- The only support of a life-size exhibition robot, in full view behind its legs.
- Datum: the steel floor. A flange 12 mm thick lies on it, with a 30.3 mm hole for the pole, which is welded in.
- At the top, a steel sleeve of 30.3 mm bore reaches from 821 to 911 mm. A plate on top of it, at 911 mm, rests on the pole and has a 20.5 mm hole over the pole's bore, for the cable.
- Two set screws in the sleeve, at 836 and 866 mm on the side away from the robot, have points 5.5 mm across and 4 mm long. They must stop the robot from turning or lifting off.
- The robot's supply cable comes up inside from below the floor.
- Worst bending at the foot: 376 N m, without lasting bend.
- Indoors, touched by hands when cleaned. One a year.

The bores at both ends call for a 30 mm tube, so the wall is what I choose. With 5 mm the section modulus is 2,127 mm³ and the stress 376,000 / 2,127 = 177 MPa, against a yield of 235 for S235. A 3 mm wall would reach 240 MPa and stay bent. The 5 mm wall still leaves a 20 mm way for the cable.

It is stock tube, sawn to 906 mm. The foot starts 5 mm above the floor, inside the flange, which leaves room for a second weld bead below as well as the one on top.

Two 5.6 mm holes are drilled through the rear wall only, 45 and 75 mm below the top. The screw points enter them, so the joint locks by shape and doesn't rely on friction. The points have only 0.1 mm of play there, too little for holes marked out separately. So the holes are first centred through the sleeve's M8 threads with a 6.6 mm drill, while the plate rests on the pole. They lie inside the sleeve, far from the highest bending. Nickel plating keeps the pole bright.

The model, in CadQuery:

```python
"""Pole."""

import cadquery as cq

PODIUM, FLOOR_GAP = 18, 8  # the podium's boards, which cover the pole's flange; the soles hang clear of them, also when the stand sags
POLE_D = 30
POLE_WALL = 5
POLE_HEIGHT = 885 + PODIUM + FLOOR_GAP
POLE_FOOT = 5  # the pole stands in its flange with its whole wall, and has a fillet weld above and below
SLEEVE_LENGTH = 90
SLEEVE_SCREWS = (15, 45)
DOG_HOLE = 5.6


pole = (
    cq.Workplane("XY", origin=(0, 0, POLE_FOOT))
    .circle(POLE_D / 2)
    .circle(POLE_D / 2 - POLE_WALL)
    .extrude(POLE_HEIGHT - POLE_FOOT)
)
dog_holes = (
    cq.Workplane("XZ", origin=(0, POLE_D / 2, POLE_HEIGHT - SLEEVE_LENGTH))
    .pushPoints([(0, z) for z in SLEEVE_SCREWS])
    .circle(DOG_HOLE / 2)
    .extrude(2 * POLE_WALL)
)

result = pole.cut(dog_holes)
```
